Please draw the raised yellow band that runs round a robot's ball-shaped head and hides its joint. We need 30 a year, indoors.

Heights are from the ball's centre. The band is bonded to the dome's skirt, an upright cylinder of 123.5 mm radius between z −20 and 2. The lower head goes on at that radius to −23. Above it the dome has a radius of 127 mm, and below it the head narrows to 120.8.

At the front the band stops at a brow plate, which is 78 mm wide at z −23 and narrows to 74.5 mm at z 2.

Three M3 button-head screws pass radially through band and skirt into the lower head, at z −11: one at the rear and one 60 degrees to each side. Their heads, 5.7 mm across and 1.7 high, should not stand out. The band carries no load but the screws' clamping.

The band is a ring with a curved outside and a gap, painted in its own colour. Sintered PA12 allows that shape and bonds well to a printed dome.

The inside is a cylinder of 123.65 mm radius, which leaves 0.15 mm for the adhesive. The outside is part of a 130 mm ball. It stands about 3 mm proud of the dome, enough to read as a band, and follows the head's curve. The thickness runs from 4.3 mm at the lower edge to over 6 at the middle of the ball.

That thickness sinks the screws. A 6.5 mm counterbore stops at 126.5 mm radius, so the head ends about 1.4 mm below the surface and still clamps on 2.9 mm of nylon. The holes are 3.8 mm, for the play between three stacked parts.

The ends follow the brow plate's slanted sides with 0.5 mm of gap, so that paint and print error do not make them bind.

The part in FreeCAD (millimetres):

```python
"""Head band."""

import math
import FreeCAD as App
import Part
from FreeCAD import Vector

WALL = 3
BAND_R = 130
BAND_FOOT = -23
BAND_TOP = 2
LIP_R = 120.5
BROW = [(132, BAND_FOOT), (121, 68), (91, 120)]  # radius and height of the brow plate's arc
BROW_FOOT_W, BROW_TOP_W = 78, 58
DOME_SCREWS, DOME_SCREW_Z = (30, 90, 150), -11  # degrees round the back of the band
SHELL_CLEAR = {3: 3.8, 4: 5, 5: 6.5}  # in formed and printed shells


def sin(degrees):
    return math.sin(math.radians(degrees))


def cos(degrees):
    return math.cos(math.radians(degrees))


def radial(angle, r, z):
    return Vector(r * cos(angle), r * sin(angle), z)


def holes(r, d, depth):
    return [
        Part.makeCylinder(d / 2, depth, radial(a, r, DOME_SCREW_Z), radial(a, -1, 0))
        for a in DOME_SCREWS
    ]


def wedge(grow):
    """The brow's width, which narrows toward the crown."""
    (_, foot), _, (_, top) = BROW

    def half(z):
        return (BROW_FOOT_W + (BROW_TOP_W - BROW_FOOT_W) * (z - foot) / (top - foot)) / 2 + grow

    corners = [(-half(-40), -40), (half(-40), -40), (half(140), 140), (-half(140), 140)]
    points = [Vector(x, 0, z) for x, z in corners]
    face = Part.Face(Part.makePolygon(points + points[:1]))
    return face.extrude(Vector(0, -150, 0))


def make_head_band():
    tube = Part.makeCylinder(BAND_R + 5, BAND_TOP - BAND_FOOT, Vector(0, 0, BAND_FOOT))
    tube = tube.cut(Part.makeCylinder(LIP_R + WALL + 0.15, 100, Vector(0, 0, -50)))
    band = Part.makeSphere(BAND_R).common(tube)
    band = band.cut(wedge(0.5))
    for hole in holes(LIP_R + 12, 6.5, 6) + holes(LIP_R + 12, SHELL_CLEAR[3], 10):
        band = band.cut(hole)
    return band.removeSplitter()


result = make_head_band()
Part.show(result)
```
